A robot's lift screw stands beside its tool shaft; this part ties the two together. Datum: screw axis on the ball nut's upper flange face, x toward the shaft.

- Ball nut: 32 mm body above the flange, M4 threads at (±15, ±15). It must be free to shift 0.2 mm each way before tightening.
- Shaft, at x 82: two 17 × 30 × 7 bearings with a 20 mm spacer, from 21.2 below the datum to 12.8 above. A plate with four M3 on a 38 mm circle clamps them from above and must touch the bearing only.
- Rail runner, 34 mm wide: its face looks to −y at y −6, with M4 threads at x 30 and 56, heights −18 and 8.

A column face stands at y 21. The cover allows x −23 to 108. Peak force is 540 N, up or down, at up to 2.3 m/s, so weight counts. Build 600 a year.

The part moves at 2.3 m/s, so it is 6061-T6, milled from flat bar. Outline and both bores are cut in one set-up. The nut has play in its bore, so what keeps screw and shaft parallel is the face that its flange is tightened against. That face is milled from below, square to the bearing seat's axis within 0.02 mm across the flange; the runner's seat follows, parallel to the same axis.

It is 123 mm long and 40 mm wide, so it passes the column with 1 mm to spare. A 36 mm notch takes the runner and leaves a 14 mm web behind it. Where the web meets the nut's end it is 22 mm high. There 540 N at 25 mm gives 13.5 N m, or about 12 MPa in bending.

Height is kept only where it is used: 22 mm over the nut, 47 mm behind the runner, 37 mm round the bearings. The nut's bore is 32.6 mm and its screw holes 4.5 mm, which lets it shift 0.25 mm each way. The bearing seat is 33.2 mm deep under a 34 mm stack, so the bearings stand 0.8 mm proud and the plate presses on them alone. A lip bored 26 mm carries them from below.

CAD program (CadQuery, mm):

```python
"""Carriage. The origin is on the screw's axis, on the ball nut's flange."""

import cadquery as cq

FORE_L = 300
LIFT_X = 218  # the ball screw's axis on the forearm
LEAD_IN = 0.5
CLEAR = {2.5: 2.9, 3: 3.4, 4: 4.5, 5: 5.5, 6: 6.6, 8: 8.5, 10: 11}
PITCH = {2.5: 0.45, 3: 0.5, 4: 0.7, 5: 0.8, 6: 1, 8: 1.25}
THREAD = {2.5: 6, 3: 8, 4: 9.5, 5: 11, 6: 15, 8: 15}  # depth of blind threads
BRACKET_R = 6
TOWER = (50, 42, 1)
NIP = 0.8  # a bearing pair stands proud of its seat, so that its retainer clamps even the narrowest matched pair of ISO 492
QUILL_BEARING = (17, 30, 7)
BEARING_GAP = 20
RETAINER_PCD = 38
QUILL_LIP = 26
BALL_NUT_D = 32
BALL_NUT_HOLES = [(x, y) for x in (-15, 15) for y in (-15, 15)]
NUT_FLOAT = 0.6  # the nut centres itself on the screw before it is tightened to the carriage
CARRIAGE_Z, CARRIAGE_T, CARRIAGE_W, CARRIAGE_TAIL = 596, 22, 40, 21
CARRIAGE_NOSE, CARRIAGE_DROP = 12, 25  # the bearing housing's top and bottom, from the ball nut's flange
SPAN = FORE_L - LIFT_X
QUILL_PAIR_TOP = CARRIAGE_Z + CARRIAGE_NOSE + NIP
QUILL_STEP_Z = QUILL_PAIR_TOP - 2 * QUILL_BEARING[2] - BEARING_GAP
GUIDE_X = 43
RAIL_STEP = 1
RUNNER_MID = 591
RUNNER_W = 34
RUNNER_H = 28
RUNNER_HOLES = [(RUNNER_MID + x, y) for x in (-13, 13) for y in (-13, 13)]
RUNNER_Y, RUNNER_ROOM = TOWER[1] / 2 + RAIL_STEP - RUNNER_H, RUNNER_W + 2  # its seat and its notch in the carriage
CARRIAGE_STEPS = (GUIDE_X - RUNNER_W / 2, GUIDE_X + RUNNER_ROOM / 2)


def seat(part, d, deep):
    """A locating bore with its lead-in."""
    return part.cskHole(d, d + 2 * LEAD_IN, 90, deep)


def retainer_bolts(part):
    return part.polarArray(RETAINER_PCD / 2, 45, 360, 4)


long, (rear, front) = CARRIAGE_TAIL + SPAN + CARRIAGE_W / 2, CARRIAGE_STEPS

below_nut = cq.Workplane("XY", origin=(rear - long, 0, -long)).box(long, long, long, centered=(False, True, False))
above_nose = cq.Workplane("XY", origin=(front, 0, CARRIAGE_NOSE)).box(long, long, long, centered=(False, True, False))
runner_notch = cq.Workplane("XY", origin=(GUIDE_X, RUNNER_Y, 0)).box(
    RUNNER_ROOM, long, long, centered=(True, False, True)
)

carriage = (
    cq.Workplane("XY", origin=(-CARRIAGE_TAIL, 0, -CARRIAGE_DROP))
    .box(long, CARRIAGE_W, CARRIAGE_DROP + CARRIAGE_T, centered=(False, True, False))
    .edges("|Z")
    .fillet(BRACKET_R)
    .cut(below_nut)
    .cut(above_nose)
    .cut(runner_notch)
)

# runner screws
carriage = (
    carriage.copyWorkplane(cq.Workplane("ZX", origin=(GUIDE_X, RUNNER_Y, -CARRIAGE_Z)))
    .pushPoints(RUNNER_HOLES)
    .hole(CLEAR[4])
)

# ball nut, from its flange upwards
flange = carriage.copyWorkplane(cq.Workplane("YX")).pushPoints([(0, 0)])
carriage = seat(flange, BALL_NUT_D + NUT_FLOAT, CARRIAGE_T).pushPoints(BALL_NUT_HOLES).hole(CLEAR[4])

# quill bearings and their retainer
nose = carriage.copyWorkplane(cq.Workplane("XY", origin=(SPAN, 0, CARRIAGE_NOSE))).pushPoints([(0, 0)])
carriage = (
    seat(nose, QUILL_BEARING[1], QUILL_PAIR_TOP - NIP - QUILL_STEP_Z)
    .pushPoints([(0, 0)])
    .hole(QUILL_LIP)
)
# blind tapped holes, drilled three pitches deeper
carriage = retainer_bolts(carriage).hole(3, THREAD[3])
carriage = retainer_bolts(carriage).hole(3 - PITCH[3], THREAD[3] + 3 * PITCH[3])

result = carriage
```
